- Surrounds one propeller of an underwater vehicle and carries its flooded motor. It sits at the front upper left and, turned half round, at the lower right.
- Datum: centre of the outer mouth; (forward, left, up) in mm. The axis points out along (0.642, -0.386, 0.663).
- Frame: a 62.8 hole round the axis, and three bosses facing aft for 2.2 tapping screws, at (-36, 24.5, 18.3), (-36, 9, 19.6), (-3.5, -25, -31).
- Motor: seats 8.5 inside the mouth, with a 21.3 pilot and three M2 threads on an 8 radius; its 25 mm rim lies 10 inside.
- Propeller: 56 across, blade tips 27 to 35 inside.
- Motor lead: leaves through a grommet for an 11.5 hole, 16 inside, 120° from the top towards the hull.
- Loads: 14 N either way, 0.25 N m.
- Salt water. 6,000 yearly.

Ring, struts, motor pod and lugs are one moulding, so only the 0.1 mm of play round its pilot can shift the motor off the bore's centre. Glass-filled PBT keeps its size in water and is stiff enough for a wall of 1.4 mm, thinning to 1.05 at both mouths.

The bore is narrowest at the pod's rim and opens both ways, so two mould halves can meet there. At the blades it leaves 1.1 mm round the tips.

Three struts hold the pod. A thin one is 8 mm long and at least 0.9 mm wide: a third of the thrust gives 4.7 x 16.4/(0.9 x 8²/6) = 8 MPa. One strut is wider and hollow, which keeps its wall thin.

The pod ends in a point to ease the jet. Its three screw wells have 2.4 mm windows, so water runs through the motor.

Three lugs, 3 mm thick, reach the frame's bosses. Their holes and the lead's hole lie across the mould's opening, so they are drilled in a jig.

The ring's outside narrows toward both mouths, but at a lug the mould halves must part at the lug itself. If the ring were plainly widest at 30 inside, with a radius of 30.55, the mould would catch by 0.2 mm behind the inboard lug and by up to 0.05 mm at the two upper ones. So a ramp behind the inboard lug narrows from a radius of 30.75 at the lug to 30.5 at 31 inside, and stays 0.6 mm clear of the frame. At the upper lugs, from 25.7 to 34 inside, the outside is straight.

The model, in FreeCAD:

```python
"""Front duct A. The origin is the centre of the outer mouth; z points out along the duct's axis, and x toward the top."""

import FreeCAD as App
import Part
from FreeCAD import Vector
from math import cos, radians, sin, sqrt, tan

X, Y, Z = Vector(1, 0, 0), Vector(0, 1, 0), Vector(0, 0, 1)
DRAFT = tan(radians(0.6))
MOUTH = (156.5, 78, 56)
TOE_IN, RISE = 31, 41.5
DUCT_LENGTH, DUCT_MOUTH_R, DUCT_BORE_R, POD_R, POD_END = 46, 30.2, 28.9, 12.5, -10
DUCT_OUTSIDE = [(30.35, -DUCT_LENGTH), (30.5, -34), (30.5, -25.7), (DUCT_MOUTH_R, 0)]  # straight where the upper lugs stand
DUCT_BORE = [(29.3, -DUCT_LENGTH), (DUCT_BORE_R, POD_END), (29.15, 0)]
LEAD_STRUT = 120  # the inboard strut, behind which the lead runs
THIN_STRUT = [(-1, POD_END), (1, POD_END), (0.8, -3), (0.45, -2), (-0.45, -2), (-0.8, -3)]
WIDE_STRUT = [(-2.75, POD_END), (2.75, POD_END), (2.6, -3), (2.1, -2.5), (-2.1, -2.5), (-2.6, -3)]
STRUT_HOLLOW = [(-1.25, POD_END), (1.25, POD_END), (1.1, -4.2), (-1.1, -4.2)]
LUGS = (((102.5, 74.3, 120.5), (103, 53)), ((87, 75.6, 120.5), (92.5, 57)), ((53, 25, 153), (62, 32)))
LUG_T = 3
LUG_WIDTH = 6
LUG_HOLE = 2.5
# The ramp behind the inboard lug: its outline (round the ring, along it) from a top hidden in the lug, its place in degrees, and its cone
RAMP, RAMP_ANGLE = [(-4.3, -33), (4.3, -33), (3.3, -14.6), (-3.3, -11.9)], 141
RAMP_OUTSIDE = [(30.27, -DUCT_LENGTH), (30.81, -10)]
MOTOR_PCD_R, POD_SEAT, POD_TOP, BASE_FACE, PILOT_R = 8, -5, 8, -8.5, 10.75
LEAD_Z, ELBOW_HOLE = -16, 11.5  # the lead's plug passes through this hole in the duct
ELBOW_DEPTH = 3
FLUSH_WINDOW = 2.4
WELL_R, WELL_BOSS_R, WELL_HOLE_R, WELL_TAPER = 2.15, 3.4, 1.15, tan(radians(3))


def polar(r, angle, z=0):
    return Vector(r * cos(radians(angle)), r * sin(radians(angle)), z)


def half_section(points):
    """The sketch that a round piece is revolved from."""
    edges = []
    for a, b in zip(points, [*points[1:], points[0]]):
        start, end = Vector(a[0], 0, a[1]), Vector(b[0], 0, b[1])
        if len(b) == 3:
            chord = end - start
            sagitta = b[2] - sqrt(b[2] ** 2 - (chord.Length / 2) ** 2)
            middle = (start + end) * 0.5 + Y.cross(chord) * (sagitta / chord.Length)
            edges.append(Part.Arc(start, middle, end).toShape())
        else:
            edges.append(Part.LineSegment(start, end).toShape())
    return Part.Face(Part.Wire(edges))


def to_axis(points):
    return half_section([(0, points[0][1]), *points, (0, points[-1][1])])


def drafted_pin(start, end, r, taper=DRAFT):
    """A boss or core pin along z that has radius r at its start and grows toward its end."""
    return Part.makeCone(r, r + (end - start) * taper, end - start, Vector(0, 0, start))


def duct_seat():
    """The plane of the duct's mouth in the frame, where x is across, y up and z away from the vehicle's middle; the plane's own x points upward."""
    along, across, high = MOUTH
    axis = Vector(-sin(radians(TOE_IN)) * cos(radians(RISE)), sin(radians(RISE)), cos(radians(TOE_IN)) * cos(radians(RISE)))
    upward = Y - axis * axis.y
    return App.Placement(Vector(across, high, along), App.Rotation(upward, axis.cross(upward), axis, "ZXY"))


def lug_blades():
    """The lugs in the duct's coordinates, each with the hole of its screw."""
    into_duct, lugs = duct_seat().inverse(), []
    r = LUG_WIDTH / 2
    for (x, y, z), root in LUGS:
        run = Vector(root[0] - x, root[1] - y, 0)
        sides = Part.makePolygon([Vector(0, -r, 0), Vector(run.Length, -r, 0), Vector(run.Length, r, 0), Vector(0, r, 0)])
        tip = Part.Arc(Vector(0, r, 0), Vector(-r, 0, 0), Vector(0, -r, 0)).toShape()
        blade = Part.Face(Part.Wire([*sides.Edges, tip])).extrude(Vector(0, 0, -LUG_T))
        blade = blade.cut(Part.makeCylinder(LUG_HOLE / 2, LUG_T, Vector(0, 0, -LUG_T)))
        face = App.Placement(Vector(x, y, z), App.Rotation(X, run))
        lugs.append(blade.transformed((into_duct * face).toMatrix()))
    return lugs


def pod_body(inset):
    section = half_section([(0, POD_END), (POD_R - inset, POD_END), (POD_R - inset - 0.1, -7), (0.8, 8.5 - 1.3 * inset, 18 - inset), (0, 8.9 - 1.4 * inset)])
    return section.revolve(Vector(), Z, 360)


def strut(section, angle, start, end):
    points = [polar(start, angle, z) + polar(x, angle + 90) for x, z in section]
    return Part.Face(Part.makePolygon([*points, points[0]])).extrude(polar(end - start, angle))


def strut_room():
    return strut(STRUT_HOLLOW, 0, POD_R, DUCT_BORE_R).common(
        turned([(DUCT_BORE_R - 0.5, POD_END), (DUCT_BORE_R - 0.7, 0)], [(POD_R + 0.5, POD_END), (POD_R + 0.7, 0)]))


def lug_ramp():
    """It narrows toward the inner mouth, so that the mould half behind the inboard lug draws off."""
    return strut(RAMP, RAMP_ANGLE, DUCT_BORE_R, DUCT_MOUTH_R + 1).common(turned(RAMP_OUTSIDE))


def screw_well(foot, seat, top):
    """The counterbore and hole of a screw in the pod."""
    return [drafted_pin(seat, top, WELL_R, WELL_TAPER), drafted_pin(foot, seat, WELL_HOLE_R)]


def well_boss(foot, seat, top):
    """The boss round that well, with a window toward the thruster's axis."""
    length, half, inset = 2 * WELL_BOSS_R, FLUSH_WINDOW / 2, (top - foot) * DRAFT
    window = Part.makeWedge(-length, foot, -half, -half + inset, -length + inset,
                            0, top, half, half - inset, -inset).rotated(Vector(), X, 90)
    boss = drafted_pin(foot, top, WELL_BOSS_R).cut(window)
    return boss.fuse(drafted_pin(foot, seat, WELL_R - (seat - foot) * WELL_TAPER, WELL_TAPER)).removeSplitter()


def at_screws(shapes):
    """Copies of the shapes at each of the motor's screws."""
    return [shape.translated(Vector(MOTOR_PCD_R, 0, 0)).rotated(Vector(), Z, angle) for angle in (60, 180, 300) for shape in shapes]


def pod_room():
    return pod_body(POD_R - PILOT_R - 0.05).cut(at_screws([well_boss(BASE_FACE, POD_SEAT, POD_TOP)]))


def duct_moulding():
    """Duct, struts, pointed pod and lugs in one."""
    part = turned(DUCT_OUTSIDE).multiFuse([*lug_blades(), lug_ramp()]).removeSplitter()
    part = part.cut(turned(DUCT_BORE))
    struts = [strut(THIN_STRUT if angle else WIDE_STRUT, angle, POD_R - 3, DUCT_BORE_R + 0.6) for angle in (0, 120, 240)]
    part = part.multiFuse([pod_body(0), *struts]).removeSplitter()
    part = part.cut(pod_room()).cut(strut_room())
    return part.cut(at_screws(screw_well(BASE_FACE, POD_SEAT, POD_TOP)))


def duct():
    elbow_hole = Part.makeCylinder(ELBOW_HOLE / 2, 2 * ELBOW_DEPTH, polar(DUCT_MOUTH_R - ELBOW_DEPTH, LEAD_STRUT, LEAD_Z), polar(1, LEAD_STRUT))
    return duct_moulding().cut(elbow_hole).removeSplitter()


def turned(outside, inside=()):
    """A round piece revolved from its outside and inside contours."""
    section = half_section([*outside, *inside[::-1]]) if inside else to_axis(outside)
    # The seam lies clear of the lugs and struts
    return section.rotated(Vector(), Z, -90).revolve(Vector(), Z, 360)


result = duct()
Part.show(result)
```
